A kettle's handle is an open channel, 24 mm wide, with a steam switch and live terminals inside; this cover closes its back and forms the palm side of the grip. Radii are from the jug's axis, heights from the jug's underside. The seam curves from radius 50, height 171.5, over radius 79, height 160, down to radius 101.6 at the grip's end at 62.5 mm. The channel's inner faces are 9.6 to 9.8 mm from the middle plane. Each has two grooves, 4.3 mm wide and at least 0.7 mm deep: one level at height 158.8, from radius 68.6 outward, and one upright at radius 96, from height 70.8 up. A rocker up to 14.4 mm wide and 40.5 mm long, centred at radius 84, height 161, and facing outward and up at 50 degrees from vertical, must tilt freely through the cover. At the cover's top end, the lid's tongue ends in a face through radius 50.8, height 181.5, that leans outward at 25 degrees from vertical. The lid swings 100 degrees about a pin at radius 57.5, height 174, on arms whose inside runs 9.8 mm from the pin's axis. Tongue and arms must clear the cover, which also keeps the pin from sliding out. The hand squeezes the cover, but neither lid nor jug hangs on it. Make 200,000 a year.

Since it encloses live terminals, the cover is flame-retardant polypropylene with 2 mm walls. Only the roots of the six snap arms, almost 4 mm, and the lower end, about 5 mm, are thicker; the end's inside leans to let the core out. Sink marks may show at both. It carries only the squeeze of a hand, so snaps are enough and no screw shows in the palm.

The section is a full oval that follows the seam, 10 mm high at the top end and 6.7 mm along the grip.

Six arms, 7 mm wide and 1.3 mm thick, reach into the channel. Each has a round barb, 4 mm across, that stands out 0.65 mm and drops into a groove; a sloped face lets it ride in.

The cover goes on, and leaves its mould, square to the rocker. The window therefore opens straight along that direction, 15 mm wide, which leaves 0.3 mm on each side of the rocker. Slides on both sides form the barbs.

CAD program (CadQuery, mm):

```python
"""Handle cover."""

import cadquery as cq
from math import copysign, cos, dist, pi, radians, sin, tan

WALL = 2
PLAY = 0.3
DRAFT = 0.6
HALF = 12
GRIP_END = 62.5
SEAM = [(40, 171.7), (50, 171.5), (60, 170.2), (70.3, 166), (79.3, 159.6), (87.5, 149.8), (93.8, 136.4), (98.5, 119), (100.9, 99), (101.5, 81), (101.6, 55)]
CROWN = (10.3, 10, 9.3, 8.7, 8, 7.4, 7, 6.8, 6.7, 6.7, 6.7)  # the cover's height over each point of the seam
TONGUE_END, TONGUE_LEAN, TONGUE_GAP = (50.8, 0, 181.5), 25, 0.7
FACE_LEAN = 50
DRAW = cq.Vector(sin(radians(FACE_LEAN)), 0, cos(radians(FACE_LEAN)))
FACE = cq.Plane((84, 0, 161), (cos(radians(FACE_LEAN)), 0, -sin(radians(FACE_LEAN))), DRAW)  # the rocker's frame: x runs down the handle, z stands out of it
ROCKER = [(-6, 0.3, 40.5, 14.4), (0.5, 0.4, 35, 14.2), (7, 1.8, 23.5, 13.6)]  # z, x, length, width
ROCKER_R = 6.2
SNAPS, SNAP_W, BARB_D, BARB = [(70.8, 158.8), (96, 103), (96, 73)], 7, 4, 0.65  # where the cover's barbs sit
CHANNEL = 9.3  # half the width inside the grip at x = 45
HINGE = (57.5, 0, 174)
ARM_R = 9.8


def over_seam(lift=0):
    """All that lies on the cover's side of the seam."""
    seam = [(x + lift * DRAW.x, z + lift * DRAW.z) for x, z in SEAM]
    return (
        cq.Workplane("XZ")
        .spline(seam)
        .lineTo(101, -40)
        .lineTo(190, -40)
        .lineTo(190, 260)
        .lineTo(0, 260)
        .lineTo(0, seam[0][1])
        .close()
        .extrude(60, both=True)
    )


def behind_tongue(gap=0):
    return (
        cq.Workplane("XY", origin=TONGUE_END)
        .transformed(rotate=(0, 90 + TONGUE_LEAN, 0))
        .workplane(offset=gap)
        .box(400, 200, 300, centered=(True, True, False))
        .union(cq.Workplane("XZ", origin=HINGE).circle(ARM_R - gap).extrude(30, both=True))
    )


def end_cut(x, z):
    """All that lies under an end of the handle, which is crowned for draft."""
    crown = cq.Workplane("YZ", origin=(x, 0, z + 150)).circle(150).extrude(45, both=True)
    return cq.Workplane("XY", origin=(x, 0, z - 8)).box(80, 40, 20).cut(crown)


def channel(x):
    return CHANNEL + (x - 45) * tan(radians(DRAFT))


COVER_END = cq.Workplane("XY", origin=(SEAM[-1][0], 0, GRIP_END + WALL)).transformed(rotate=(0, -41, 0))  # the inside of its lower end leans, for the core
SEAM_AT = [sum(dist(a, b) for a, b in zip(SEAM[:k], SEAM[1:])) for k in range(len(SEAM))]  # the seam's parameter at each of its points
SEAM_LINE = cq.Edge.makeSpline([cq.Vector(x, 0, z) for x, z in SEAM], parameters=SEAM_AT)


def snap_places():
    """On the inner faces of the grip's walls: y points out through the wall."""
    return [
        cq.Location(cq.Plane((x, 0, z), FACE.xDir, DRAW))
        * cq.Location((0, 0, 0), (0, 0, 1), turn)
        * cq.Location((0, channel(x), 0))
        for x, z in SNAPS
        for turn in (0, 180)
    ]


def at_snaps(body):
    """The body, drawn in a snap's frame, at every snap."""
    solid = body.solids().val()
    return cq.Workplane(obj=cq.Compound.makeCompound([solid.moved(place) for place in snap_places()]))


def oval(high, inset):
    """The section of the cover and of the lid's tongue, fuller than an ellipse; the seam is at y = 0."""
    full = lambda v: copysign(abs(v) ** 0.78, v)
    turns = [pi * (k + 0.5) / 10 for k in range(20)]
    points = [cq.Vector((HALF + 0.05 - inset) * full(sin(a)), -1.5 - (high + 1.5 - inset) * full(cos(a)), 0) for a in turns]
    return cq.Wire.assembleEdges([cq.Edge.makeSpline(points, periodic=True, parameters=list(range(21)))])


def cover_form(inset):
    """The handle's back: ovals along the seam."""
    sections = []
    for (x, z), at, high in zip(SEAM, SEAM_AT, CROWN):
        plane = cq.Plane((x, 0, z), (0, 1, 0), SEAM_LINE.tangentAt(at, mode="parameter"))
        sections.append(oval(high, inset).moved(plane.location))
    return cq.Workplane(obj=cq.Solid.makeLoft(sections))


def rocker_window():
    outline = cq.Sketch().rect(ROCKER[0][2] - 0.5, ROCKER[0][3] + 2 * PLAY).vertices().fillet(ROCKER_R)
    return (
        cq.Workplane(FACE)
        .transformed(offset=(ROCKER[0][1] - PLAY, 0, -7))
        .placeSketch(outline)
        .extrude(15, taper=-1)
    )


# snap arms
barb = (
    cq.Workplane("XZ", origin=(0, -0.5, 0))
    .circle(BARB_D / 2)
    .extrude(-(BARB + 0.5))
    .intersect(
        cq.Workplane("XY", origin=(0, BARB, 0.2))
        .transformed(rotate=(72, 0, 0))
        .box(20, 20, 20, centered=(True, True, False))
    )
)
spread = 20 * tan(radians(0.55))
arm = (
    cq.Workplane("XY", origin=(0, -0.75, -BARB_D / 2 - 0.1))
    .rect(SNAP_W, 1.3)
    .workplane(offset=20)
    .rect(SNAP_W + 2 * spread, 1.3 + 2 * spread)
    .loft(ruled=True)
)
root = cq.Workplane("XY").box(SNAP_W - 0.4, 2.4, 20, centered=(True, True, False))  # their roots
inside = (
    at_snaps(arm.union(barb))
    .union(at_snaps(root).intersect(over_seam()))
    .cut(over_seam(0.5).cut(cover_form(1)))
)

cover = (
    cover_form(0)
    .cut(end_cut(115, GRIP_END))
    .faces("<Z")
    .edges()
    .fillet(2.5)
    .cut(cover_form(WALL).intersect(COVER_END.box(400, 400, 400, centered=(True, True, False))))
    .intersect(over_seam())
    .intersect(behind_tongue(TONGUE_GAP))
    .cut(rocker_window())
    .union(inside)
)

result = cover
```
